A three-stage reducer has two intermediate shafts, and one pinion design should serve both. Each pinion carries a wheel, and the two turn together on a fixed pin.

- Pin: 3 mm, hardened. Space between its shims: 10.8 mm.
- Wheel carried: 6 mm bore, 4 mm wide, fixed for good.
- Meshes, both module 0.7 and 20°: one pinion drives 29 teeth, 4 mm wide, at 14.35 mm centres; the other drives 42 teeth, 5.2 mm wide, at 18.9 mm. Both mating wheels have a profile shift of -0.35.
- Worst tooth force: 49 N running, about twice that at stall. Speeds up to 3,400 rpm, both directions.
- The wheel carried must clear the 5.2 mm wide one beside it.
- Lithium grease. 100,000 a year, two per reducer.

Both centre distances give 12 teeth. That few would be undercut at 20°, so the profile is shifted by +0.35, which thickens the roots and cancels the wheels' -0.35.

The toothed part is 6.5 mm long: it covers the 5.2 mm wheel and leaves room beside it. Next comes a plain 6.03 mm seat, 4 mm long, on which the carried wheel is pressed with 0.03 mm of interference. The tooth roots are 7.1 mm across, so they form a shoulder for it. Overall length is 10.5 mm, with 0.3 mm of end play. Turned end for end, the same piece suits the other shaft.

These teeth work hardest in the reducer, so the steel is 16MnCr5, hobbed and case-hardened. Bore and seat are ground afterwards, because hardening distorts them. The 3.04 mm bore runs directly on the pin, which saves a bush. Sintering pinion and wheel as one piece would be cheaper later, but needs its own press tools.

CAD program (CadQuery, mm):

```python
"""Cluster pinion. Hobbed, with its wheel pressed on: sintering would give both in one piece"""

import math
import cadquery as cq

LEAD_IN = 0.3
MODULE = 0.7
PINION_TEETH = 12
SHIFT = 0.35  # plus on the cluster pinions, minus on their wheels
BACKLASH = 0.03  # off the thickness of the teeth, on pinion and wheel alike
PRESSURE_ANGLE = 20
PINION_W = 6.5
WHEEL_W = 4
PINION_BORE, WHEEL_BORE, WHEEL_TIGHT = 3.04, 6, 0.03
GEAR_CHAMFER = 0.2


def polar(radius, degrees):
    return (radius * math.cos(math.radians(degrees)), radius * math.sin(math.radians(degrees)))


def turned(*points):
    """A half section of (radius, z) points, revolved about z."""
    return cq.Workplane("XZ").polyline(points).close().revolve(360, (0, 0, 0), (0, 1, 0))


def tip_diameter(module, teeth, shift):
    return module * (teeth + 2 + 2 * shift)


def gear_outline(module, teeth, shift):
    """Involute teeth, the first on +x."""
    pressure = math.radians(PRESSURE_ANGLE)
    pitch = module * teeth / 2
    base, tip = pitch * math.cos(pressure), tip_diameter(module, teeth, shift) / 2
    root = tip - 2.25 * module
    thickness = module * (math.pi / 2 + 2 * shift * math.tan(pressure)) - BACKLASH

    def half_angle(radius):
        roll = math.acos(min(base / radius, 1))
        return math.degrees(thickness / (2 * pitch) + math.tan(pressure) - pressure - math.tan(roll) + roll)

    start = max(base, root + 0.3 * module)
    radii = [start + (tip - start) * k / 4 for k in range(5)]
    foot = half_angle(start) + math.degrees(0.08 * module / root)
    step = 360 / teeth
    outline = cq.Workplane("XY").moveTo(*polar(root, -foot))
    for k in range(teeth):
        middle = step * k
        rising, falling = ([polar(r, middle + side * half_angle(r)) for r in radii] for side in (-1, 1))
        outline = (
            outline.lineTo(*rising[0])
            .spline(rising[1:], includeCurrent=True)
            .threePointArc(polar(tip, middle), falling[-1])
            .spline(falling[-2::-1], includeCurrent=True)
            .lineTo(*polar(root, middle + foot))
            .threePointArc(polar(root, middle + step / 2), polar(root, middle + step - foot))
        )
    return outline.close()


def through_bore(diameter, length):
    """A gear's bore, with a lead-in at each end."""
    radius = diameter / 2
    return turned((0, 0), (radius + GEAR_CHAMFER, 0), (radius, GEAR_CHAMFER), (radius, length - GEAR_CHAMFER), (radius + GEAR_CHAMFER, length), (0, length))


hub = (
    cq.Workplane("XY")
    .circle((WHEEL_BORE + WHEEL_TIGHT) / 2)
    .extrude(PINION_W + WHEEL_W)
    .faces(">Z")
    .edges()
    .chamfer(LEAD_IN)
)

result = (
    gear_outline(MODULE, PINION_TEETH, SHIFT)
    .extrude(PINION_W)
    .union(hub)
    .cut(through_bore(PINION_BORE, PINION_W + WHEEL_W))
)
```
